At the motor end of a ball screw, a pair of angular contact bearings takes thrust of up to 1,020 N both ways, and this part holds them on the slide's base. All sizes run from its front face, which looks toward the carriage, and from the floor of the base's channel, which is 60 mm wide. The screw's axis is 22 mm up; the bearings are 28 mm in diameter and 16 mm wide together, with inner rings 17.1 mm across, and start 4 mm behind the face. From behind, a cover 34 mm square with a spigot clamps their outer rings, with M3 screws 26 mm apart each way. The floor has M5 threads 5.5 and 16.5 mm behind the face, 24.5 mm to each side. Two bumpers with M3 studs stand on the front, 39 mm up and 11 mm apart, and folded bellows pass 46 mm up. The yearly need is 200.

The bearings must sit square and be held both ways, so one bore does the locating. It is 28 mm wide from the rear and ends at a 4 mm lip with a 23 mm opening. The lip backs the outer rings over 2.5 mm and clears the inner ones. In the other direction the cover's four M3 screws share the thrust, 255 N each.

Thrust 22 mm above the floor tips the support with 22 N m. The foot is 22 mm long, and the worst of its four M5 bolts sees about 610 N.

The section is an inverted T, milled from aluminium. The foot is 59.8 mm wide, keyed by the channel, and 22.5 mm high. The tower is 36 mm wide, which leaves 4 mm beside the bore and lets the bolt heads pass down. It rises to 43 mm to take the bumpers' threads above the bearings.

The part in FreeCAD (millimetres):

```python
"""Fixed support."""

import FreeCAD as App
import Part
from FreeCAD import Vector

UP = Vector(0, 0, 1)
FORE = Vector(1, 0, 0)
AFT = Vector(-1, 0, 0)
LEAD_IN = 0.5  # chamfer at bores and spigots
KEY_PLAY = 0.2  # between a block and the channel or pocket that locates it
PITCH = {3: 0.5, 4: 0.7, 5: 0.8, 6: 1, 16: 1.5}  # coarse threads, but M16 is fine
CLEARANCE = {3: 3.4, 4: 4.5, 5: 5.5, 6: 6.6}
TAP_RUN_OUT = 2  # pitches of drilled hole under a blind thread


def both(v):
    return (-v, v)


AXIS_Z = 30
FLOOR_Z = 8
CHANNEL_W = 60
JOURNAL_D = 12
BUMPER_Y = both(5.5)
BUMPER_Z = 47
SUPPORT_W, SUPPORT_H, SUPPORT_FOOT_H, TOWER_W = CHANNEL_W - KEY_PLAY, 43, 22.5, 36
CENTRE_H = AXIS_Z - FLOOR_Z
SUPPORT_BOLT_Y = both(24.5)
SUPPORT_L, SUPPORT_BOLT_X = 22, (5.5, 16.5)
FIXED_LIP, FIXED_LIP_BORE = 4, 23
THRUST_BEARING = (JOURNAL_D, 17.1, 28)  # 7001: bore, inner ring, outside
BEARING_COVER_SCREWS = [(y, z) for y in both(13) for z in both(13)]


def clear_hole(size, out, mouth, depth):
    """Clearance hole for a screw, to be cut; out points out of the face."""
    return Part.makeCylinder(CLEARANCE[size] / 2, depth, mouth, -out)


def tapped_hole(size, out, mouth, depth):
    """Blind thread and the drilled hole under it, to be cut; out points out of the face."""
    core = (size - PITCH[size]) / 2
    return [
        Part.makeCylinder(size / 2, depth, mouth, -out),
        Part.makeCylinder(core, TAP_RUN_OUT * PITCH[size], mouth - out * depth, -out),
    ]


def bore(section, z=0):
    """A bore along X at height z, to be cut; the section is a list of x and radius."""
    corners = [(section[0][0], 0), *section, (section[-1][0], 0)]
    points = [Vector(x, 0, z + r) for x, r in corners]
    face = Part.Face(Part.makePolygon(points + points[:1]))
    return face.revolve(Vector(0, 0, z), FORE, 360)


def support_section():
    half = [(SUPPORT_W / 2, 0), (SUPPORT_W / 2, SUPPORT_FOOT_H), (TOWER_W / 2, SUPPORT_FOOT_H), (TOWER_W / 2, SUPPORT_H)]
    points = [Vector(0, y, z) for y, z in half + [(-y, z) for y, z in reversed(half)]]
    return Part.Face(Part.makePolygon(points + points[:1]))


part = support_section().extrude(FORE * SUPPORT_L)

bearing_r = THRUST_BEARING[2] / 2
part = part.cut(bore([
    (0, FIXED_LIP_BORE / 2),
    (FIXED_LIP, FIXED_LIP_BORE / 2),
    (FIXED_LIP, bearing_r),
    (SUPPORT_L - LEAD_IN, bearing_r),
    (SUPPORT_L, bearing_r + LEAD_IN),
], CENTRE_H))

holes = [clear_hole(5, UP, Vector(x, y, SUPPORT_FOOT_H), SUPPORT_FOOT_H) for x in SUPPORT_BOLT_X for y in SUPPORT_BOLT_Y]
for y in BUMPER_Y:
    holes += tapped_hole(3, AFT, Vector(0, y, BUMPER_Z - FLOOR_Z), 6)
for y, z in BEARING_COVER_SCREWS:
    holes += tapped_hole(3, FORE, Vector(SUPPORT_L, y, CENTRE_H + z), 7)

result = part.cut(holes).removeSplitter()
Part.show(result)
```
